- Protects wires where they enter and leave a metal tube in the middle of a robot joint.
- The tube has a 17 mm bore. Outside it is 20 mm across at one end and 23 mm at the other. Inside it, from 7.3 to 9.5 mm deep, runs a groove 0.35 mm deep.
- Up to six fine PTFE-insulated wires pass through loose. They twist up to a full turn each way and rub on the tube's mouth. Leave them at least 13 mm.
- It goes in by hand, without glue or tools, and must not creep out as the wires move.
- Dry and indoors, near a warm motor.
- Needed: 30,000 a year.

Wires that twist against a metal edge wear through, so the mouth needs a soft lining. I mould it in TPE, which also gives enough to snap in by hand. At 30,000 a year a mould is justified.

The sleeve is 9.5 mm long with a 1 mm wall, which leaves the wires at least 14.8 mm. A lip 1.2 mm thick and 21 mm across covers the smaller end face whole and the inner part of the larger one, and stops the sleeve. Its inner edge has a 0.8 mm chamfer, so the wires leave over a blunt corner.

A barb stands 0.35 mm proud near the tip. Its back face is 7.5 mm behind the lip, 0.2 mm past the groove's edge, so it drops in with a little play. The tip tapers to 16.6 mm to start it in the bore. The outside narrows slightly from the lip to the barb.

The model, in CadQuery:

```python
"""Large cable liner."""

import cadquery as cq

tube_r, tube_wall = 10, 1.5  # cable tube
LINER_L, LINER_WALL, LINER_LIP, LINER_BARB, LINER_BARB_AT = 9.5, 1, 1.2, 0.35, 7.5  # the barb's groove lies deeper than the jaw by which a collar is clamped round one end of the tube

grip = tube_r - tube_wall
bore = grip - LINER_WALL
barb = [
    (grip - 0.2, -LINER_L),
    (grip + LINER_BARB, -LINER_BARB_AT - 0.5),
    (grip + LINER_BARB, -LINER_BARB_AT),
    (grip - 0.07, -LINER_BARB_AT),
]
lip = [
    (grip, 0),
    (tube_r + 0.5, 0),
    (tube_r + 0.5, LINER_LIP - 0.3),
    (tube_r + 0.2, LINER_LIP),
]
inner = [
    (bore + 0.8, LINER_LIP),
    (bore - 0.1 * 0.8 / (LINER_L + LINER_LIP), LINER_LIP - 0.8),
    (bore - 0.1, -LINER_L),
]

liner = (
    cq.Workplane("XZ")
    .polyline(barb + lip + inner)
    .close()
    .revolve(360, (0, 0, 0), (0, 1, 0))
)

result = liner
```
